A spring balancer helps our palletizing robot lift its arm. We need its barrel, 200 a year.

Positions are along the rod from the trunnion axis, forward positive. Springs 184 mm across are squeezed between a piston and a front plate, whose inner face is at 196. They push forward with up to 18 kN, and the trunnions hold the barrel back. The piston is 190.8 across with a guide band of 191.7. Its back reaches -278, and in work its spring face comes no further forward than -86.

Two trunnion bosses, 66 across and 22 long, are welded on left and right; their outer ends lie 125 from the rod's axis. The front plate is welded on as well. The rear must open to take springs and piston, and its closure must bear 10 kN from a jack screw in service. The springs need fresh grease now and then.

The load is mild: 18 kN over a wall of about 7,350 mm² is 2.5 MPa. Welding and machining settle the wall, so I take S355 tube, 215 outside and bored to 192. The guide band then runs with 0.3 mm of play, and the springs have 4 mm all round.

The barrel runs from -296 to 196. At the rear it is opened to 198 and threaded with a 3 mm pitch over 16 mm for a screwed cap. That thread is wider than the bore, so piston and springs pass it. It leaves 8.5 mm of wall.

The bosses are 22 long and end at 125, so they stand on milled flats 103 from the axis. Seven millimetres of wall remain under them, enough to weld on.

A grease nipple sits at -45, ahead of the piston's last position, so the piston's edge never crosses its hole.

The model, in build123d:

```python
"""Barrel."""

import math
from collections import namedtuple
from build123d import *

def facing(origin, normal, x_dir=(0, 1, 0)):
    """A place on a face; its z points out of the metal."""
    return Plane(origin, x_dir, normal).location


def down(place, depth):
    return place * Pos(0, 0, -depth)


BOTH = (1, -1)
Thread = namedtuple("Thread", "pitch drill clear head key counterbore")
M = {4: Thread(0.7, 3.3, 4.5, 7, 3, 8), 5: Thread(0.8, 4.2, 5.5, 8.5, 4, 10), 6: Thread(1, 5, 6.6, 10, 5, 11),
     8: Thread(1.25, 6.8, 9, 13, 6, 15), 10: Thread(1.5, 8.5, 11, 16, 8, 18), 12: Thread(1.75, 10.2, 13.5, 18, 10, 20),
     16: Thread(2, 14, 17.5, 24, 14, 26), 24: Thread(3, 21, 25, 36, 19, 44)}  # ISO 261, ISO 273, ISO 4762
STOCK = 3  # left on cast faces for machining
DEBURR = 0.4
LEAD = 0.8  # lead-in chamfers
Seat = namedtuple("Seat", "place d depth cored lead lined", defaults=(0, LEAD, False))  # a round bore or recess; lined: finished in one holding with its fellow
Spot = namedtuple("Spot", "place d cored height", defaults=(0, STOCK))  # a round face, cleared of what stands on it
Flat = namedtuple("Flat", "place shape")  # a face of any outline
Drilled = namedtuple("Drilled", "place d depth reamed", defaults=(False,))
Tapped = namedtuple("Tapped", "place size depth fine", defaults=(0,))  # fine: its pitch, if not coarse
Counterbore = namedtuple("Counterbore", "place d depth")  # sunk with a long flat drill
Slotted = namedtuple("Slotted", "place d depth length")  # a hole drawn out along x
Mouth = namedtuple("Mouth", "place d lead", defaults=(DEBURR,))  # the broken edge of a hole that a hand meets


def pitch_of(hole):
    return hole.fine or M[hole.size].pitch


def tap_drill(hole):
    return hole.size - hole.fine if hole.fine else M[hole.size].drill


def drill_depth(hole):
    return hole.depth + 3 * pitch_of(hole)


def nipple_port(place, wall):
    """For a grease nipple DIN 71412 A M6."""
    return [Drilled(place, 4, wall), Tapped(place, 6, 7)]


def slot_plan(slot):
    return wrap(*[(way * (slot.length - slot.d) / 2, 0, slot.d / 2) for way in BOTH]).face()


def turned(profile):
    """A solid about z from its half section (radius, z)."""
    with BuildPart() as solid:
        with BuildSketch(Plane.XZ):
            with BuildLine():
                Polyline(*profile, close=True)
            make_face()
        revolve(axis=Axis.Z)
    return solid.part


def removed(cut):
    """The metal that a machined feature takes away."""
    point = math.tan(math.radians(31))  # a drill's 118 degree point
    if isinstance(cut, Flat):
        return Solid.extrude(cut.shape.face(), (0, 0, STOCK + 1)).moved(cut.place)
    if isinstance(cut, Slotted):
        return Solid.extrude(slot_plan(cut), (0, 0, cut.depth + 1)).moved(down(cut.place, cut.depth))
    if isinstance(cut, Spot):
        half = [(0, 0), (cut.d / 2, 0), (cut.d / 2, cut.height + 1), (0, cut.height + 1)]
    elif isinstance(cut, Seat):
        mouth = [(cut.d / 2 + cut.lead, 0)] if cut.lead else []
        half = [(0, 0), *mouth, (cut.d / 2, -cut.lead), (cut.d / 2, -cut.depth), (0, -cut.depth)]
    elif isinstance(cut, Mouth):
        half = [(0, 0), (cut.d / 2 + cut.lead, 0), (cut.d / 2 - cut.lead, -2 * cut.lead), (0, -2 * cut.lead)]
    elif isinstance(cut, Counterbore):
        half = [(0, 1), (cut.d / 2, 1), (cut.d / 2, -cut.depth), (0, -cut.depth)]
    elif isinstance(cut, Drilled):
        half = [(0, 1), (cut.d / 2, 1), (cut.d / 2, -cut.depth), (0, -cut.depth - point * cut.d / 2)]
    else:
        major, core, deep = cut.size / 2, tap_drill(cut) / 2, drill_depth(cut)
        half = [(0, 1), (major, 1), (major, -cut.depth), (core, -cut.depth), (core, -deep), (0, -deep - point * core)]
    return turned(half).moved(cut.place)


def machine(cuts):
    """Cuts faces, seats and holes out of the part that is being built."""
    for kind in (Flat, Spot, Seat, Slotted, Counterbore, Drilled, Tapped, Mouth):
        if tools := [removed(cut) for cut in cuts if isinstance(cut, kind)]:
            add(tools, mode=Mode.SUBTRACT)


def wrap(*circles):
    """An outline drawn anticlockwise round circles (x, y, radius); a negative radius is a hollow."""
    ways = [math.atan2(b[1] - a[1], b[0] - a[0]) + math.asin((a[2] - b[2]) / math.dist(a[:2], b[:2]))
            for a, b in zip(circles, circles[1:] + circles[:1])]

    def touch(circle, way):
        return circle[0] + circle[2] * math.sin(way), circle[1] - circle[2] * math.cos(way)

    with BuildSketch() as shape:
        with BuildLine():
            for k, circle in enumerate(circles):
                if circle[2]:
                    sweep = (ways[k] - ways[k - 1]) % math.copysign(math.tau, circle[2])
                    ThreePointArc(*[touch(circle, ways[k - 1] + sweep * part) for part in (0, 0.5, 1)])
                Line(touch(circle, ways[k]), touch(circles[(k + 1) % len(circles)], ways[k]))
        make_face()
    return shape.sketch


def stepped(*steps, bore=(), edge=LEAD):
    """The half section of a turned piece: steps (diameter, from z, to z) outside and in its bore, free corners chamfered."""
    def flank(rows, out):
        points = []
        for k, (d, z0, z1) in enumerate(rows):
            for z, way, other in ((z0, 1, k - 1), (z1, -1, k + 1)):
                free = d and (other in (-1, len(rows)) or out * (d - rows[other][0]) > 3 * edge)
                points += [(d / 2 - out * edge, z), (d / 2, z + way * edge)][::way] if free else [(d / 2, z)]
        return points

    return flank(steps, 1) + flank(bore or [(0, steps[0][1], steps[-1][2])], -1)[::-1]


Round = namedtuple("Round", "profile cuts", defaults=((),))
BARREL_OD = 215
BARREL_BORE = 192
BARREL_BACK = -296
BARREL_FRONT = 196
BARREL_THREAD, BARREL_FLAT = (198, 3, 16), 103  # diameter, pitch, length
BARREL_FLATS = [facing((way * BARREL_FLAT, 0, 0), (way, 0, 0)) for way in BOTH]
BARREL_NIPPLE = facing((0, -BARREL_OD / 2, -45), (0, -1, 0), (1, 0, 0))  # greases the springs; the piston stops short of it
BARREL_PORT = nipple_port(BARREL_NIPPLE, 14)
BARREL = Round(stepped((BARREL_OD, BARREL_BACK, BARREL_FRONT),
                       bore=[(BARREL_THREAD[0], BARREL_BACK, BARREL_BACK + 20), (BARREL_BORE, BARREL_BACK + 20, BARREL_FRONT)], edge=0.5),
               [*[Spot(p, 72, height=5) for p in BARREL_FLATS], *BARREL_PORT])
piece = BARREL

with BuildPart() as part:
    add(turned(piece.profile))
    machine(piece.cuts)

result = part.part
```
